- Right-hand long member of the carrier that holds a camera above a sewer crawler. It joins a front block to a rear housing, whose side faces stand 29 mm from the middle.
- Datum: the front hinge, a 7.95 mm pin. Distances run aft, then up.
- Front block: M4 threads at (−33, −3) and (−22, 3); 4 mm dowels at (−34.5, 4.5) and (−21.5, −4).
- Rear housing: M4 threads at (218, −9) and (224, 3); dowels at (217, 3) and (225, −10).
- A lift nut's 7.95 mm trunnion slides at hinge height from 84.5 to 198 mm, and reaches 30.8 mm from the middle. The ends of travel must stop it.
- A cross strap lies on top at 27 mm up, with M3 screws at 43 and 73 mm aft, 22.5 mm from the middle.
- Load: 600 N along the member.
- Sewage and silt. 40 a year.

This is a long, thin member with holes in exact places, so it is laser-cut from 3 mm stainless 304 and bent once. At 40 a year that needs no tooling. A laser does not hold a dowel's fit, so the hinge and dowel holes are cut small and reamed to 8 and 4.02 mm. The M3 holes lie about 2 mm from the bend, which would pull them oval, so they are drilled and tapped after it.

The top edge folds inward into a flange 14 mm wide and 228 mm long. It stiffens the sheet and carries the strap. The flange stops short of both ends, so the plate lies flat on the block and the housing. The dowels take the 600 N, and the screws only clamp. At the hinge the load presses with 600/(8 x 3) = 25 MPa.

The trunnion runs in a milled groove 8.2 mm wide and 2 mm deep. It is not a through slot: the 1 mm floor left behind keeps the nut centred sideways. The groove's ends are the hard stops. Near each end a 12 x 6 mm opening lets out silt that the trunnion pushes along: one runs from 81.5 to 93.5 mm, the other from 189 to 201 mm. With a single opening that ends 10 mm short of the aft stop, silt can pack against both stops and halt the nut early. Both openings lie within the groove's floor, so the stops stay whole, and the trunnion is wider than they are, so the floor still holds it there. About 1 mm of floor is left before each stop, to keep the openings' corners out of it; silt there can still halt the nut up to 1 mm early. The nut's other trunnion runs in the left-hand member, whose designer is asked for the same two openings. The lower edge drops 9 mm at the rear to reach the housing's lower screws.

CAD program (build123d, mm):

```python
"""Right side."""

from math import acos, atan2, cos, dist, pi, radians, sin
from build123d import *

SLIP = 0.02
RUN = 0.05
CLEAR = {2: 2.4, 2.5: 2.9, 3: 3.4, 4: 4.5, 5: 5.5, 6: 6.6}
ARM_L = 200
ARM_LOW = 8
ARM_HIGH = 65
PIVOT_D = 8
SPAN_MIN, SPAN_MAX = ARM_L * cos(radians(ARM_HIGH)), ARM_L * cos(radians(ARM_LOW))
SIDE_X = 29
SLOT_W = 8.2
SHEET_T, BEND_R, CARRIER_TOP, CARRIER_LOW, FLANGE_W, EAR_TOP = 3, 3, 27, -8, 14, 19
GUIDE_DEPTH = 2
DRAIN, DRAIN_IN = (12, 6), 3  # the silt openings, and how far their middles lie inside the ends of the nut's travel
GUIDE_END = SPAN_MAX - (SLOT_W - PIVOT_D + RUN) / 2  # the nut's trunnions meet the grooves' aft ends with the arms at their lowest
NOSE_BACK = -17
REAR_FRONT = 212
REAR_LOW = -17
SIDE_FRONT, SIDE_DROP, SIDE_END = -38.5, (160, 180), 229
NOSE_SCREWS = [(-33, -3), (-22, 3)]
REAR_SCREWS = [(218, -9), (224, 3)]
NOSE_DOWELS = [(-34.5, 4.5), (-21.5, -4)]
REAR_DOWELS = [(217, 3), (225, -10)]
DOWEL_D = 4
STRAP_AT = 58
STRAP_SCREWS = [(x, y) for x in (22.5, -22.5) for y in (15, -15)]
DOWN = (Align.CENTER, Align.CENTER, Align.MAX)


def top(z):
    """A face that looks up; its points are (x, y)."""
    return Plane.XY.offset(z)


def side(x):
    """A face that looks toward +x; its points are (y, z)."""
    return Plane.YZ.offset(x)


def front(y):
    """A face that looks toward -y; its points are (x, z)."""
    return Plane.XZ.offset(-y)


def mouths(plane, points, back):
    return [plane.location * Pos(*p) * Rot(180 * back, 0, 0) for p in points]


def drill(plane, points, d, depth, back=False, lead_in=0):
    """Holes into the face (back: into a face that looks the other way)."""
    with Locations(*mouths(plane, points, back)):
        Cylinder(d / 2, depth, align=DOWN, mode=Mode.SUBTRACT)
        if lead_in:
            Cone(d / 2, d / 2 + lead_in, lead_in, align=DOWN, mode=Mode.SUBTRACT)


def cut(plane, sketch, depth):
    """A pocket of that outline; a negative depth goes the way the face looks."""
    extrude(plane * sketch, amount=depth, dir=-plane.z_dir, mode=Mode.SUBTRACT)


def pad(plane, sketch, height):
    extrude(plane * sketch, amount=height, dir=plane.z_dir)


def outline(points):
    """A polygon; a third number rounds that corner."""
    with BuildSketch() as s:
        Polygon(*[p[:2] for p in points], align=None)
        for x, y, r in (p for p in points if len(p) == 3):
            fillet(s.vertices().sort_by_distance((x, y, 0))[0], r)
    return s.sketch


def rounded(w, l, r, at=(0, 0)):
    with BuildSketch() as s:
        with Locations(at):
            RectangleRounded(w, l, r)
    return s.sketch


def hull(*circles):
    """The outline round circles (x, y, radius), listed anticlockwise."""
    pairs = list(zip(circles, circles[1:] + circles[:1]))
    normals = [atan2(b[1] - a[1], b[0] - a[0]) - acos((a[2] - b[2]) / dist(a[:2], b[:2])) for a, b in pairs]
    on = lambda c, angle: (c[0] + c[2] * cos(angle), c[1] + c[2] * sin(angle))
    with BuildSketch() as s:
        with BuildLine():
            for k, (a, b) in enumerate(pairs):
                start, end = normals[k - 1], normals[k]
                ThreePointArc(on(a, start), on(a, start + (end - start) % (2 * pi) / 2), on(a, end))
                Line(on(a, end), on(b, end))
        make_face()
    return s.sketch


FLANGE_YS = (NOSE_BACK + 0.5, REAR_FRONT - 0.5)


def side_outline(high):
    """The carrier's side as cut, with its flange reaching up to that height."""
    fore, aft = FLANGE_YS
    ears = [(SIDE_END, EAR_TOP, 2), (aft, EAR_TOP), (aft, high), (fore, high), (fore, EAR_TOP), (SIDE_FRONT, EAR_TOP, 2)]
    with BuildSketch() as s:
        add(outline([(SIDE_FRONT, CARRIER_LOW, 2), (SIDE_DROP[0], CARRIER_LOW, 20), (SIDE_DROP[1], REAR_LOW, 20), (SIDE_END, REAR_LOW, 2), *ears]))
        for y in (SPAN_MIN + DRAIN_IN, SPAN_MAX - DRAIN_IN):
            add(rounded(*DRAIN, 1.5, (y, 0)), mode=Mode.SUBTRACT)
        with Locations(*NOSE_SCREWS, *REAR_SCREWS):
            Circle(CLEAR[4] / 2, mode=Mode.SUBTRACT)
    return s.sketch


def carrier_side():
    outside, bend = SIDE_X + SHEET_T, CARRIER_TOP - SHEET_T - BEND_R
    under, edge = CARRIER_TOP - SHEET_T, outside - FLANGE_W
    with BuildPart() as p:
        pad(side(SIDE_X), side_outline(bend - 1), SHEET_T)
        flange = [(SIDE_X, bend - 1), (outside, bend - 1), (outside, CARRIER_TOP, BEND_R + SHEET_T), (edge, CARRIER_TOP), (edge, under), (SIDE_X, under, BEND_R)]
        pad(front(FLANGE_YS[1]), outline(flange), FLANGE_YS[1] - FLANGE_YS[0])
        drill(side(outside), [(0, 0)], PIVOT_D, SHEET_T)
        drill(side(outside), NOSE_DOWELS + REAR_DOWELS, DOWEL_D + SLIP, SHEET_T)
        cut(side(SIDE_X), hull((SPAN_MIN, 0, SLOT_W / 2), (GUIDE_END, 0, SLOT_W / 2)), -GUIDE_DEPTH)  # the lift nut's guide
        drill(top(CARRIER_TOP), [(x, STRAP_AT + y) for x, y in STRAP_SCREWS if x > 0], 3, SHEET_T)
    return p.part


with BuildPart() as p:
    add(mirror(carrier_side(), Plane.YZ, mode=Mode.PRIVATE))

result = p.part
```
